A technician pulls a 2.1 kg fan tray out of a running server by this handle, with one gloved hand. Take the datum midway between its two fixing points, on the front of the tray's plate: x across, y outward, z up.

The fixings are M4 x 10 screws at x ±59 mm, put in from behind through a 2 mm plate and a 1 mm washer. Two screw heads at x ±35 mm, z 18 mm stand 2.4 mm out of the plate. Leave a grip at least 80 mm wide and 25 mm deep, and stay within 48 mm of the plate.

A latch tab lies beside the right leg at z 0. Its hook rests at x 70.7 mm, and the leg's outer face must stop it at x 63 mm.

The worst pull is 250 N, straight out. Indoors; 3,000 a year.

I bend a plain bow from 8 x 12 mm flat bar in 304 stainless, which needs no plating that a hand could wear off. The edges are rounded to 1.5 mm for the glove.

With the legs centred on x ±59 mm, an 8 mm wide leg has its outer face at 63 mm, where the latch's hook must stop. The bar's middle stands 36 mm out, so its back is 32 mm from the plate, or 29.6 mm over the screw heads, and its front is at 40 mm. Bends of 14 mm on the middle line leave 90 mm of straight grip.

Taken as a simple beam, the bar sees 250 x 118 / 4 / 121 = 61 MPa, so it is stiff rather than highly stressed.

Each end is tapped M4 for 10 mm, and drilled 3 mm deeper for the tap's point. The screws reach 7 mm in.

The model, in OpenSCAD:

```openscad
// Handle.

$fn = 96;

HANDLE_W = 8;
HANDLE_H = 12;
HANDLE_EDGE = 1.5;
HANDLE_SPAN = 118;
HANDLE_OUT = 36;
HANDLE_R = 14;
HANDLE_TAP = 10;
M4 = 4;
M4_CORE = 3.3;

x = HANDLE_SPAN / 2;
eps = 0.01;

module profile() {
    offset(r = HANDLE_EDGE)
        offset(delta = -HANDLE_EDGE)
            square([HANDLE_W, HANDLE_H], center = true);
}

module leg() {
    translate([x, 0, 0])
        rotate([-90, 0, 0])
            linear_extrude(height = HANDLE_OUT - HANDLE_R + eps)
                profile();
}

module bend() {
    translate([x - HANDLE_R, HANDLE_OUT - HANDLE_R, 0])
        rotate_extrude(angle = 90)
            translate([HANDLE_R, 0])
                profile();
}

module grip() {
    translate([0, HANDLE_OUT, 0])
        rotate([90, 0, 90])
            linear_extrude(height = 2 * (x - HANDLE_R + eps), center = true)
                profile();
}

module tapped_hole() {
    rotate([-90, 0, 0])
        translate([0, 0, -eps]) {
            cylinder(d = M4_CORE, h = HANDLE_TAP + 3 + eps);
            cylinder(d = M4, h = HANDLE_TAP + eps);
        }
}

module handle() {
    difference() {
        union() {
            grip();
            for (m = [0, 1])
                mirror([m, 0, 0]) {
                    leg();
                    bend();
                }
        }
        for (s = [-1, 1])
            translate([s * x, 0, 0])
                tapped_hole();
    }
}

handle();
```
